Design the plate that carries a server cooler and presses it onto the processor. We need 30,000 a year.

Datum: centre of the processor's lid (58.5 in x, 75.4 in y), heights from its face. Four 6 mm copper heat pipes lie along x at y = -11.5, 1.5, 14.5 and 27.5 and must touch the lid. From x = 18.5 they swell to round and turn up, leaning back (towards +y) by 11 to 20 degrees and reaching x = 39.5. Fins are soldered on top, from y = -10.5 back. A fan 60 square and 25 deep stands at x = -1.5, outlet at y = -22; its top may be 65.2 high. Its bracket needs M2 threads at (33, -17) and (-36, -17).

Socket posts: (-24, -54), (31, -54), (-32, 54), (32, 54). At each, a sprung screw presses with 78 N through an 8 mm washer. It has a 3 mm neck above a 5 mm collar and must stay in the plate when undone. Room: 80 x 135.

The pipes all run along x, so I extrude the section in that direction, in 6063-T6, then saw, mill and tap it. Nickel plating lets solder take.

The plate is 79 x 119 and 4 mm thick, with a pad 1.5 mm deeper over the lid. Grooves 6.4 wide open at the pad face, so the pressed pipes touch the lid; 1.7 mm of metal stays above them. Slots and a side notch let the pipes swell and rise inside the width.

A 60 mm fan on 5.5 mm would reach 65.5, so it stands in a recess 0.5 deep.

Each post gets a keyhole. The 4 mm slot passes the neck but not the collar, which enters by a 6 mm eye 8.5 mm away. A pocket 0.6 deep underneath stops the collar from sliding back.

The M2 threads go right through 5.5 mm. The one at x = 33 has only 1 mm of metal to the notch, which is its weak side.

The part in OpenSCAD (millimetres):

```openscad
// Base. x and y count from the lid's centre, heights from the plate's top face, 5.5 above the pad face that goes on the lid.

$fn = 96;
EPS = 0.01;

BASE_W = 79;
BASE_L = 119;
BASE_T = 4;
PAD_L = 94;
PAD_T = 5.5;
GROOVE_W = 6.4;
GROOVE_Z = -4.9;
GROOVE_PITCH = 13;
GROOVE_MID = 8;
GROOVE_Y = [for (n = [0:3]) GROOVE_MID + (n - 1.5) * GROOVE_PITCH];
NOTCH_X = 27.5;  // front end and corners
NOTCH_FRONT = -15;
NOTCH_REAR = 33.5;
NOTCH_R = 3.5;
RECESS_L = 26;  // the fan stands in it, 65 over the contact face
RECESS_T = 0.5;
RECESS_R = 3;
POST_Y = 54;  // SP3 socket posts: x, y, way of the keyhole. The uneven pattern, which keys the cooler, is to be checked against the socket's drawing.
POSTS = [[-24, -POST_Y, -1], [31, -POST_Y, -1], [-32, POST_Y, 1], [32, POST_Y, -1]];
KEY_L = 8.5;
KEY_W = 4;
KEY_D = 6;
SEAT_D = 6;  // a pocket under the slot's end, into which the spring draws the screw's collar
SEAT_T = 0.6;
PIPE_D = 6;
PIPE_R = 12;
PIPE_BACK = (BASE_W - PIPE_D) / 2;
BEND_X = PIPE_BACK - PIPE_R;
RUN_OUT_X = BEND_X - 6;
FAN_W = 60;
FAN_T = 25;
FAN_X = -1.5;
FAN_Y = -22;
FOOT_HOLE_X = 34.5;
FOOT_HOLE_Y = 5;
FOOT_SCREWS = [for (side = [-1, 1]) [FAN_X + side * FOOT_HOLE_X, FAN_Y + FOOT_HOLE_Y]];
SMALL_THREAD = 2;

// centred slot along x, length over its round ends
module slot(length, width) {
    hull()
        for (side = [-1, 1])
            translate([side * (length - width) / 2, 0])
                circle(d = width);
}

module rounded_rect(size, r) {
    offset(r = r)
        offset(delta = -r)
            square(size, center = true);
}

// extrudes an outline through the full thickness
module through() {
    translate([0, 0, -PAD_T - EPS])
        linear_extrude(PAD_T + 2 * EPS)
            children();
}

module plate() {
    translate([-BASE_W / 2, -BASE_L / 2, -BASE_T])
        cube([BASE_W, BASE_L, BASE_T]);
}

module pad() {
    translate([-BASE_W / 2, -PAD_L / 2, -PAD_T])
        cube([BASE_W, PAD_L, PAD_T]);
}

module grooves() {
    for (y = GROOVE_Y)
        translate([-BASE_W / 2 - EPS, y, GROOVE_Z - PAD_T / 2])
            rotate([90, 0, 90])
                linear_extrude(BASE_W + 2 * EPS)
                    rotate(90)
                        slot(PAD_T + GROOVE_W, GROOVE_W);
}

// the pipes rise through this notch
module notch() {
    through()
        translate([NOTCH_X + BASE_W / 4, (NOTCH_FRONT + NOTCH_REAR) / 2])
            rounded_rect([BASE_W / 2, NOTCH_REAR - NOTCH_FRONT], NOTCH_R);
}

// room for the pipes to swell
module run_outs() {
    through()
        for (y = GROOVE_Y)
            translate([RUN_OUT_X - GROOVE_W / 2 + BASE_W / 4, y])
                slot(BASE_W / 2, GROOVE_W);
}

module key_slots() {
    through()
        for (p = POSTS)
            translate([p[0] + p[2] * KEY_L / 2, p[1]])
                slot(KEY_L + KEY_W, KEY_W);
}

module key_holes() {
    through()
        for (p = POSTS)
            translate([p[0] + p[2] * KEY_L, p[1]])
                circle(d = KEY_D);
}

module foot_holes() {
    through()
        for (p = FOOT_SCREWS)
            translate(p)
                circle(d = SMALL_THREAD);
}

module seats() {
    for (p = POSTS)
        translate([p[0], p[1], -BASE_T - EPS])
            cylinder(d = SEAT_D, h = SEAT_T + EPS);
}

module recess() {
    translate([FAN_X, FAN_Y - FAN_T / 2, -RECESS_T])
        linear_extrude(RECESS_T + EPS)
            rounded_rect([FAN_W, RECESS_L], RECESS_R);
}

difference() {
    union() {
        plate();
        pad();
    }
    grooves();
    notch();
    run_outs();
    key_slots();
    key_holes();
    foot_holes();
    seats();
    recess();
}
```
